- Fills the hole through which a grinding spindle enters its water case, and gets out of the way for a change of wheel. It doesn't spin.
- Datum: spindle axis; z = 0 at the tips of new wheel segments.
- It sits on the spindle's fixed nose: 164.5 mm across from z = 56 to 80, then 164.95 mm up to the head at z = 125.
- A dimple 5 mm wide and 1.25 mm deep in the nose, at z = 75, takes an M4 x 8 set screw.
- The hole is 214 mm across in 2 mm sheet. While grinding, the sheet lies at z = 80 to 82 with new segments, and at 86 to 88 when they have worn by 6 mm.
- The wheel below is 204 mm across; its mount ends at z = 51.
- Water spray and silicon slurry.
- Two per machine, so 240 a year.

A plain ring does this. I turn it from aluminium tube and anodise it against the wet.

Wear sets the top. The skirt must fill the sheet's hole at z = 80 and still do so at 88, so it ends at 89 mm. It begins at 61 mm, which puts the set screw's z = 75 at half its height and keeps it 10 mm above the top of the wheel's mount. Its outside is 208 mm, which leaves 3 mm round it in the hole: enough for the feed to pass freely, little enough to stop most spray. The bore is 165.2 mm, so it slides by hand on the 164.95 mm housing. For a change of wheel it goes up 36 mm until it meets the head. It weighs about 0.9 kg and would slide back down, so the set screw is tightened on the housing there before anyone reaches under it.

The set screw is only 8 mm long and the wall is 21 mm thick. I open the outer 12 mm to 5.5 mm and thread only the rest, so the screw reaches the dimple and its key has a guide. Chamfers of 1.5 mm at the outer lower edge and the upper bore ease the skirt into the hole and onto the housing.

The part in build123d (millimetres):

```python
"""Splash skirt. It fills the hatch's hole round the spindle while the wheel grinds, and is slid up the housing for a change of wheel."""

import math
from build123d import *

RUN = 0.2  # sliding play, over the spindle's nominal diameter
EDGE = 0.5  # broken edges
LEAD = 1.5  # lead-ins
CLEAR = {3: 3.4, 4: 4.5, 5: 5.5, 6: 6.6, 8: 9, 10: 11, 12: 13.5, 16: 17.5}  # clearance holes
SPINDLE_D = 165
SKIRT_D = 208
SKIRT_Z = (61, 89)
ADD, CUT = Mode.ADD, Mode.SUBTRACT
DOWN = (0, 0, -1)
LEFT = (-1, 0, 0)
ON_BASE = (Align.CENTER, Align.CENTER, Align.MIN)


def mid(limits):
    return sum(limits) / 2


def facing(at, way):
    return Location(Plane(origin=at, z_dir=way))


def drill(d, depth, places, along=DOWN, mode=CUT):
    with Locations(*[facing(p, along) for p in places]):
        Cylinder(d / 2, depth, align=ON_BASE, mode=mode)


def turned(*profile, mode=ADD):
    """A closed profile of (diameter, z), revolved about z."""
    with BuildSketch(Plane.XZ) as section:
        Polygon(*[(d / 2, z) for d, z in profile], align=None)
    revolve(section.sketch, Axis.Z, mode=mode)


def chamfered(*profile):
    """As turned, with every outside corner broken; a third number at a corner gives another chamfer."""
    corners = [Vector(p[0] / 2, p[1]) for p in profile]
    hand = sum(a.cross(b).Z for a, b in zip(corners, corners[1:] + corners[:1]))
    points = []
    for given, before, here, after in zip(profile, corners[-1:] + corners, corners, corners[1:] + corners[:1]):
        come, go = (here - before).normalized(), (after - here).normalized()
        size = given[2] if len(given) > 2 else EDGE * (here.X > 0 and math.copysign(1, hand) * come.cross(go).Z > 0.99)
        points += [here - come * size, here + go * size] if size else [here]
    turned(*[(2 * p.X, p.Y) for p in points])


low, high = SKIRT_Z
with BuildPart() as part:
    chamfered((SPINDLE_D + RUN, low), (SKIRT_D, low, LEAD), (SKIRT_D, high), (SPINDLE_D + RUN, high, LEAD))
    drill(4, SKIRT_D - SPINDLE_D, [(SKIRT_D / 2, 0, mid(SKIRT_Z))], LEFT)
    drill(CLEAR[5], 12, [(SKIRT_D / 2, 0, mid(SKIRT_Z))], LEFT)

result = part.part
```
